- This bracket holds the lower end of a vertical ball screw and serves as the lift's lower stop.
- Datum: screw axis; x toward the frame wall, z up from the bracket's underside.
- Frame wall: face at x 35. M4 screws come through it at y ±10, z 6 and 26, and reach 8 mm past the face; two 4 mm dowels stand out 6 mm at y 0, same heights.
- Bearings: an angular contact pair, each 8 × 22 × 7 mm, from z 1 to z 15, put in from below. A cap underneath clamps the outer rings with four M3 on a 28 mm circle.
- The screw's 12 mm collar turns just above the bearings.
- Stop pad: 7 × 32 mm, 3 mm thick, glued on at z 33, x 12 to 19. At the lowest point of travel the ball nut, 18 mm across, comes down to z 25 and the carriage to z 36, with a plate under its rear part, behind x -9, to z 33.
- Load: 700 N along the screw, either way, in a stall.
- Clean room, 15 to 35 °C; 60 a year.

The screw stands 35 mm off the wall, so a stall puts 700 × 35 = 24.5 N m on the joint. If the upper two screws alone resist it about the lower edge, each takes 24,500 / 26 / 2 = 470 N, which suits an M4.

I mill it from 6061-T6. The bearing shelf is 35 mm wide and 18 mm high. Near the wall it rises to a heel 33 mm high, which carries the upper screws and also the stop pad, so no separate stop is needed.

The bearing seat is 22 mm H7, bored from below to a shoulder at z 15. The shoulder keeps a 19 mm opening, which backs the outer ring and clears the turning collar. The seat and the upright sides, wall face included, are cut from below in one set-up; the bracket is then turned over to mill the step between shelf and heel. The wall face has one round dowel hole and one slot in line with it, so the dowels locate the bracket without matched spacing.

CAD program (build123d, mm):

```python
"""Screw support. A bracket for the ball screw's thrust bearings, dowelled to the frame wall; its heel is the lower stop."""

from math import cos, radians, sin
from build123d import *

UP = (0, 0, 1)
REAR = (-1, 0, 0)
STANDING = (Align.CENTER, Align.CENTER, Align.MIN)
PITCH = {2: 0.4, 3: 0.5, 4: 0.7, 5: 0.8}
THREAD_DEPTH = {2: 5, 3: 7, 4: 9, 5: 10}
DOWEL_D = 4
DOWEL_DEPTH = 7
DOWEL_SLOT = 1.5
REAM_STOCK, DRILL_POINT, LEAD_IN = 0.2, 0.3, 0.5  # the point of a 118 degree drill is 0.3 diameters long
RING_SHOULDER = 3  # a shoulder's bore is this much under the outer ring that it bears on
UPRIGHT_X = 12
UPRIGHT_T = 14
UPRIGHT_REAR = UPRIGHT_X - UPRIGHT_T / 2
LIFT_RANGE = (-2, 32)
CARRIAGE_Z = 79
SCREW_X = -30
SCREW_BEARING, SCREW_BEARING_Z = (8, 22, 7), 42
PAD_T = 3
SUPPORT_W, SUPPORT_Z, SUPPORT_H = 35, 41, 18
HEEL_X, HEEL_TOP = -19, CARRIAGE_Z + LIFT_RANGE[0] - PAD_T
SUPPORT_DOWEL_Z = (47, 67)
SUPPORT_SCREWS = [(side * 10, z) for side in (-1, 1) for z in SUPPORT_DOWEL_Z]
CAP_PCD = 28


def at(point, way=UP, across=None):
    """A place whose z axis points along way, and whose x axis along across."""
    return Location(Plane(origin=point, x_dir=across, z_dir=way))


def polar(radius, angle):
    return radius * cos(radians(angle)), radius * sin(radians(angle))


def bolt_circle(diameter, start=45, count=4):
    return [polar(diameter / 2, start + 360 * k / count) for k in range(count)]


def middle(span):
    return sum(span) / 2


def extent(span):
    return span[1] - span[0]


def rectangle(u, v, radius=0, mode=Mode.ADD):
    """A rectangle between two limits each way, in the open sketch."""
    with Locations((middle(u), middle(v))):
        if radius:
            RectangleRounded(extent(u), extent(v), radius, mode=mode)
        else:
            Rectangle(extent(u), extent(v), mode=mode)


def drill(points, way, diameter, depth):
    with Locations(*[at(point, way) for point in points]):
        Cylinder(diameter / 2, depth, align=STANDING, mode=Mode.SUBTRACT)


def blind(points, way, diameter, depth):
    """Holes that end in the drill's point."""
    drill(points, way, diameter, depth)
    with Locations(*[at(point, way) * Pos(0, 0, depth) for point in points]):
        Cone(diameter / 2, 0, DRILL_POINT * diameter, align=STANDING, mode=Mode.SUBTRACT)


def tap(points, way, size, depth=None):
    """Blind threads, drilled three pitches deeper."""
    depth = depth or THREAD_DEPTH[size]
    blind(points, way, size - PITCH[size], depth + 3 * PITCH[size])
    drill(points, way, size, depth)


def ream(points, way, diameter, depth):
    """Blind pin holes, drilled 1 deeper."""
    blind(points, way, round(diameter - REAM_STOCK, 1), depth + 1)
    drill(points, way, diameter, depth)


def dowel_seats(hole, slot, way):
    """A reamed hole, and a slot in line with it, for two dowels that stand in another piece."""
    ream([hole], way, DOWEL_D, DOWEL_DEPTH)
    with BuildSketch(Plane(slot, x_dir=Vector(slot) - Vector(hole), z_dir=way)) as section:
        SlotCenterToCenter(DOWEL_SLOT, DOWEL_D)
    extrude(section.sketch, DOWEL_DEPTH, mode=Mode.SUBTRACT)


def turn(*profile, mode=Mode.ADD):
    """Revolves a closed outline of (diameter, height) about z, in the open part."""
    with BuildSketch(Plane.XZ) as section:
        with BuildLine():
            Polyline(*[(d / 2, z) for d, z in profile], close=True)
        make_face()
    revolve(section.sketch, Axis.Z, mode=mode)


def across_y(y):
    """Sketch axes x and z; extrudes toward -y."""
    return Plane.XZ.offset(-y)


def bearing_seat(bearing, mouth, floor, far, lip=None):
    """A seat on the z axis with a lead-in at its mouth, and a shoulder from its floor to the far face."""
    seat, lip = bearing[1], lip or bearing[1] - RING_SHOULDER
    lead = mouth + (LEAD_IN if floor > mouth else -LEAD_IN)
    turn((0, mouth), (seat + 2 * LEAD_IN, mouth), (seat, lead), (seat, floor), (lip, floor), (lip, far), (0, far), mode=Mode.SUBTRACT)


face = UPRIGHT_REAR - SCREW_X
with BuildPart() as support:
    with BuildSketch(across_y(SUPPORT_W / 2)):
        rectangle((-SUPPORT_W / 2, face), (0, SUPPORT_H))
        rectangle((HEEL_X - SCREW_X, face), (0, HEEL_TOP - SUPPORT_Z))
    extrude(amount=SUPPORT_W)
    bearing_seat(SCREW_BEARING, 0, SCREW_BEARING_Z + 2 * SCREW_BEARING[2] - SUPPORT_Z, SUPPORT_H)
    tap([(x, y, 0) for x, y in bolt_circle(CAP_PCD)], UP, 3)
    tap([(face, y, z - SUPPORT_Z) for y, z in SUPPORT_SCREWS], REAR, 4)
    dowel_seats(*[(face, 0, z - SUPPORT_Z) for z in SUPPORT_DOWEL_Z], REAR)

result = support.part
```
